Design the bright front cover of a lock's turning core, the one face of the lock the driver touches with the key. The core's head is 17.4 mm across, with its front edge rounded to 0.8 mm; from its front face it runs straight for 2.8 mm, then narrows at 45° to 16 mm. It has two round dents, of 1.2 mm radius, 0.35 mm deep and 1.8 mm behind that face, in line with the ends of the keyway. The cover turns inside a tapered counterbore, 18.7 mm across where the head starts to narrow and wider toward the front, and under a trim ring with a 15 mm opening. The key passing through is 9.6 × 2.5 mm and can twist about 1.5° in its keyway; the cover must not take its torque. A sprung shutter closes against the inside. It meets rain, salt and scratching keys. 100,000 a year.

Salt and scratches rule out plating, so the cap is drawn from 0.4 mm stainless 304 and polished. At that thickness it is 18.2 mm across and clears the counterbore by at least 0.25 mm all round.

The inner corner radius is 0.8 mm, two thicknesses, which suits the draw. The slot is pierced after drawing so that it keeps its shape. At 10 × 3.1 mm it leaves 0.2 mm at the key's edges and 0.3 mm at its faces. The key would have to twist about 3.6° to touch, and the keyway stops it at 1.5°.

No screws or glue are needed: the rim is swaged 0.7 mm inward along the head's 45° cone. Swaging alone could let the cap slip round, so it is also pressed into the two dents, which keep the slot over the keyway.

The model, in CadQuery:

```python
"""Cap. The rim is swaged behind the head of the plug, the lock's turning core, and dented into it, after fitting.

z = 0 is the cap's outer face, with z toward the key; the head's front face is at z = -0.4.
"""

import cadquery as cq
from math import cos, radians, sin, tan

BLADE_T = 2.5
NECK_W = 9.6
RIM_D = 17.4
RIM_Z = -3.2
CAP_T, CAP_R, SWAGE = 0.4, 0.8, 0.7
SLOT_L, SLOT_W, SLOT_R = NECK_W + 0.4, BLADE_T + 0.6, 0.3  # the slot clears the key, so that the keyway takes its torque
DIMPLE_R, DIMPLE_DEPTH, DIMPLE_Z = 1.2, 0.35, -2.2


def polar(r, angle):
    return cq.Vector(r * cos(radians(angle)), r * sin(radians(angle)))


def slope(length, angle):
    return abs(length) * tan(radians(angle))


def dimples(skin=0):
    """Two dents key the cap to the plug, so that its slot stays over the keyway."""
    return (
        cq.Workplane("XY", origin=(0, 0, DIMPLE_Z))
        .polarArray(RIM_D / 2 + DIMPLE_R - DIMPLE_DEPTH, 0, 360, 2)
        .sphere(DIMPLE_R - skin)
    )


swaged = True

r, t = RIM_D / 2, CAP_T
knee = (r + t, RIM_Z - slope(t, 22.5))
inside = cq.Vector(r - SWAGE, RIM_Z - SWAGE)
outside = inside + polar(t, -45)
rim = [inside, outside, knee] if swaged else [(r, RIM_Z - 1.55 * SWAGE), (r + t, RIM_Z - 1.55 * SWAGE)]
cap = (
    cq.Workplane("XZ")
    .moveTo(0, 0)
    .lineTo(0, -t)
    .lineTo(r - CAP_R, -t)
    .tangentArcPoint((r, -t - CAP_R), relative=False)
    .lineTo(r, RIM_Z)
    .polyline(rim, includeCurrent=True)
    .lineTo(r + t, -t - CAP_R)
    .tangentArcPoint((r - CAP_R, 0), relative=False)
    .close()
    .revolve(360, (0, 0, 0), (0, 1, 0))
)
if swaged:
    core = cq.Workplane("XY").circle(r + t / 2).extrude(RIM_D / 2, both=True)
    cap = cap.union(dimples().intersect(core)).cut(dimples(t))

slot = cq.Workplane("XY").rect(SLOT_L, SLOT_W).extrude(-t).edges("|Z").fillet(SLOT_R)

result = cap.cut(slot)
```
